A belt pulley drives the wave generator of a strain wave reducer in a robot's wrist joint. The shaft between them needs a bearing beside the pulley, and the reducer's grease must not reach the belt.

Datum: the reducer's input face; heights are positive toward the pulley.
- Reducer: flange 62 mm, with a mouth of 48 mm diameter. The wave generator turns from 6 mm inside it. Eight screw holes for M3 on a 56 mm circle, every 45°; the same screws hold the reducer to the arm.
- Bearing: 6900 (10 × 22 × 6), from -2.5 to +3.5 mm. It must be held both ways.
- Pulley: its face begins at +5 mm. Its nose, 13.5 mm across, touches the bearing's inner ring.
- Radial load up to 150 N at 6,000 rpm.
- Robot used at 0 to 45 °C.
- 300 a year.

Bearing seat and reducer pilot must share one axis, so the piece is turned from 6061 bar, and then drilled.

A plate 3 mm thick and 61.6 mm across lies on the reducer, with eight 3.4 mm holes for the common screws. A spigot of 47.97 mm centres it in the mouth. Its groove, 46.4 mm across, squeezes a 1 mm O-ring to 0.8 mm and keeps the grease in; the bearing has its own seals.

The bearing sits in a 22 mm bore. Toward the pulley a lip 1 mm thick holds it, open to 18 mm so that the pulley's nose passes. On the reducer's side a circlip in a 23 mm groove holds it. At 150 N the seat carries 150 / (22 × 6) = 1.1 MPa, which aluminium bears easily.

A boss of 29 mm carries the seat beyond the plate on both sides. It ends at +4.5 mm, half a millimetre from the pulley, and at -5.3 mm, 0.7 mm short of the wave generator.

The model, in build123d:

```python
"""J5 input flange."""

import math
from collections import namedtuple
from build123d import *

EIGHT = tuple(22.5 + 45 * k for k in range(8))
Cup = namedtuple("Cup", "flange thick body output length nose pitch circle turns output_circle output_turns screw mouth mouth_deep disc hub floor shaft bearing")
SQUARE_EIGHT = tuple(45 * k for k in range(8))
CUP_17 = Cup(62, 10, 49, 36, 26.5, 2, 43, 56, SQUARE_EIGHT, 22, EIGHT, 3, 48, 6, 11.5, 15.5, 15.2, 8, "688")
Pulley = namedtuple("Pulley", "teeth bore width hub hub_long nose nose_long screw rim")  # HTD 3M; only the motor's has rims, so that the belt slides on
J5_PULLEY = Pulley(28, 10, 9, 0, 0, 13.5, 1.5, 3, 0)
BEARINGS = {"688": (8, 16, 5, 10.6), "6800": (10, 19, 5, 12.9), "6900": (10, 22, 6, 13.8), "6001": (12, 28, 8, 17.1),  # bore, outside, width, inner ring
            "6805": (25, 37, 7, 28.8), "6806": (30, 42, 7, 33.8), "6809": (45, 58, 7, 49.2), "6818": (90, 115, 13, 98)}
PITCH = {2.5: 0.45, 3: 0.5, 4: 0.7, 5: 0.8, 10: 1.5, 12: 1}
CLEAR = {2.5: 2.9, 3: 3.4, 4: 4.5, 5: 5.5}  # ISO 273
SLIP = 0.03
Input = namedtuple("Input", "cup pulley bearing plate boss top lip cord clip groove lug cam_key pulley_key end_screw")  # circlip DIN 472: thickness, groove, height of its lugs
J5_INPUT = Input(CUP_17, J5_PULLEY, "6900", 3, 29, 4.5, 1, 1, 1, 23, 4.2, 8, 8, (3, 6))


def chain(circles, inset=0.0):
    """A closed outline that runs counter-clockwise round circles (x, y, r) and along their tangents; a negative r is a hollow."""
    ring = [(Vector(x, y), r - inset) for x, y, r in circles]
    normals = []
    for (a, ra), (b, rb) in zip(ring, ring[1:] + ring[:1]):
        normals.append(math.atan2((b - a).Y, (b - a).X) - math.acos(max(-1, min(1, (ra - rb) / (b - a).length))))
    on = lambda k, turn: ring[k][0] + Vector(math.cos(turn), math.sin(turn)) * ring[k][1]
    edges = []
    for k, (_, r) in enumerate(ring):
        a, b = normals[k - 1], normals[k]
        sweep = (b - a) % math.tau if r > 0 else -((a - b) % math.tau)
        edges.append(Edge.make_three_point_arc(on(k, a), on(k, a + sweep / 2), on(k, b)))
        edges.append(Edge.make_line(on(k, b), on((k + 1) % len(ring), b)))
    return Wire(edges)


def stack(circles, levels, plane=Plane.XY):
    """A body with straight flanks through one outline at levels (height on the plane, inset)."""
    if len(levels) == 2 and levels[0][1] == levels[1][1]:
        return Solid.extrude(Face(plane.offset(levels[0][0]) * chain(circles, levels[0][1])), plane.z_dir * (levels[1][0] - levels[0][0]))
    return Solid.make_loft([plane.offset(height) * chain(circles, inset) for height, inset in levels], ruled=True)


def prism(circles, a, b, plane=Plane.XY, inset=0.0):
    return stack(circles, [(a, inset), (b, inset)], plane)


def lathe(points, plane=Plane.XY):
    """A body of revolution about the plane's normal, from (radius, height) points."""
    return plane * Solid.revolve(Face(Wire.make_polygon([(r, 0, z) for r, z in points])), 360, Axis.Z)


def rod(d, a, b, plane=Plane.XY, at=(0, 0)):
    return plane * (Pos(*at, min(a, b)) * Solid.make_cylinder(d / 2, abs(b - a)))


def block(x0, x1, y0, y1, z0, z1):
    return Pos(min(x0, x1), min(y0, y1), min(z0, z1)) * Solid.make_box(abs(x1 - x0), abs(y1 - y0), abs(z1 - z0))


CENTRE = [(0, 0)]


def circle(d, turns):
    """Points on a bolt circle: so many, evenly from half a step, or at these angles."""
    turns = [(k + 0.5) * 360 / turns for k in range(turns)] if isinstance(turns, int) else turns
    return [(d / 2 * math.cos(math.radians(a)), d / 2 * math.sin(math.radians(a))) for a in turns]


def places(plane, points=CENTRE, spin=0):
    return [plane.location * Pos(x, y) * Rot(0, 0, spin) for x, y in points]


Cut = namedtuple("Cut", "kind name plane at size depth above lead angle", defaults=(0, 0, 90))
POINT = math.tan(math.radians(20))  # a carbide drill's point


def holes(name, plane, at, d, depth, above=0, blind=False):
    return Cut("blind" if blind else "drill", name, plane, at, d, depth, above)


def drilled_depth(cut):
    """How deep the full diameter of the drill goes."""
    return cut.depth + {"blind tap": 3 * PITCH.get(cut.size, 1), "blind ream": 1}.get(cut.kind, 0)


def drill_size(cut):
    return round(cut.size - PITCH[cut.size], 2) if "tap" in cut.kind else round(cut.size - 0.2, 1) if "ream" in cut.kind else cut.size


def removed(cut):
    """The metal that one feature takes away."""
    top = cut.above + 0.2
    if cut.kind == "face":
        x0, y0, x1, y1 = cut.size
        return [cut.plane * block(x0, x1, y0, y1, 0, top)]
    if cut.kind == "land":
        (x0, y0, x1, y1), boss = cut.size
        return [cut.plane * block(x0, x1, y0, y1, -cut.depth, top).cut(*[rod(boss, -cut.depth - 1, 1, at=at) for at in cut.at])]
    if cut.kind == "mark":
        half = cut.depth + top
        return [stack([(*at, half) for at in cut.at], [(0.04 - cut.depth, half - 0.04), (top, 0)], cut.plane)]
    if cut.kind == "pocket":
        return [prism([(x + u, y + v, r) for u, v, r in cut.size], -cut.depth, top, cut.plane) for x, y in cut.at]
    r, low = cut.size / 2, -cut.depth
    if cut.kind == "sink":
        return [place * lathe([(0, low), ((r + cut.lead) * (1 + top / cut.depth), top), (0, top)]) for place in places(cut.plane, cut.at)]
    mouth = [(r, -cut.lead / math.tan(math.radians(cut.angle / 2))), (r + cut.lead, 0), (r + cut.lead, top)] if cut.lead else [(r, top)]
    if "blind" in cut.kind:
        core, end = drill_size(cut) / 2, -drilled_depth(cut)
        floor = [(0, end - core * POINT), (core, end), *([(core, low), (r, low)] if core < r else [])]
    else:
        floor = [(0, low), (r, low)]
    tool = lathe([*floor, *mouth, (0, top)])
    return [place * tool for place in places(cut.plane, cut.at)]


def machine(*setups):
    """Cuts the features of each set-up into the piece that is being built."""
    for cuts in setups:
        for cut in cuts:
            add(removed(cut), mode=Mode.SUBTRACT)


Turned = namedtuple("Turned", "outside inside grooves inner_grooves edge", defaults=((), (), (), 0.4))


def contour(steps, edge, way):
    """(radius, z) points along steps, with every proud corner chamfered; way is 1 outside and -1 inside."""
    points = []
    for k, (d, a, b) in enumerate(steps):
        for z, other, inward in ((a, steps[k - 1] if k else None, 1), (b, steps[k + 1] if k + 1 < len(steps) else None, -1)):
            rise = way * (d - other[0]) / 2 if other and other[0] else 2 * edge
            size = min(edge, rise / 2) if rise > 0 and d else 0
            points += [(d / 2 - way * size, z), (d / 2, z + inward * size)][::inward] if size else [(d / 2, z)]
    return points


def turn(shape):
    """Revolves a turned piece's section and sinks its grooves."""
    first, last = shape.outside[0][1], shape.outside[-1][2]
    inside = contour(shape.inside, shape.edge, -1) if shape.inside else [(0, first), (0, last)]
    add(lathe(contour(shape.outside, shape.edge, 1) + inside[::-1]))
    for d, a, b in shape.grooves:
        add(ring(d, d + 6, a, b), mode=Mode.SUBTRACT)
    for d, a, b in shape.inner_grooves:
        add(rod(d, a, b), mode=Mode.SUBTRACT)


def ring(inside, outside, a, b):
    return lathe([(inside / 2, a), (outside / 2, a), (outside / 2, b), (inside / 2, b)])


def cup_screws(cup):
    return circle(cup.circle, cup.turns)


def ring_groove(d, cord, at):
    """An O-ring's groove in a spigot of diameter d: squeezed by a fifth, filled to 74%."""
    return round(d - 1.6 * cord, 1), at - 2 / 3 * cord, at + 2 / 3 * cord


def input_bearing(drive):
    """Where the bearing beside the pulley begins and ends; the shaft's other one lies beyond the wave generator."""
    end = drive.top - drive.lip
    return end - BEARINGS[drive.bearing][2], end


def input_groove(drive):
    return ring_groove(drive.cup.mouth, drive.cord, -1 - 2 / 3 * drive.cord)


def input_flange_shape(drive):
    cup, outside, (first, last) = drive.cup, BEARINGS[drive.bearing][1], input_bearing(drive)
    spigot, end = -2 - 4 / 3 * drive.cord - 0.2, first - drive.clip - 1.8
    steps = [(drive.boss, end, spigot)] if end < spigot else []
    start = min(end, spigot)
    return Turned([*steps, (cup.mouth - SLIP, spigot, 0), (cup.flange - 0.4, 0, drive.plate), (drive.boss, drive.plate, drive.top)], [(outside, start, last), (outside - 4, last, drive.top)],
                  [input_groove(drive)], [(drive.groove, first - drive.clip - 0.1, first)], 0.3)


def input_flange_holes(drive):
    return [holes("screws", Plane.XY.offset(drive.plate), cup_screws(drive.cup), CLEAR[3], drive.plate + 0.5)]


def turned(shape, *setups):
    with BuildPart() as p:
        turn(shape)
        machine(*setups)
    return p.part


result = turned(input_flange_shape(J5_INPUT), input_flange_holes(J5_INPUT))
```
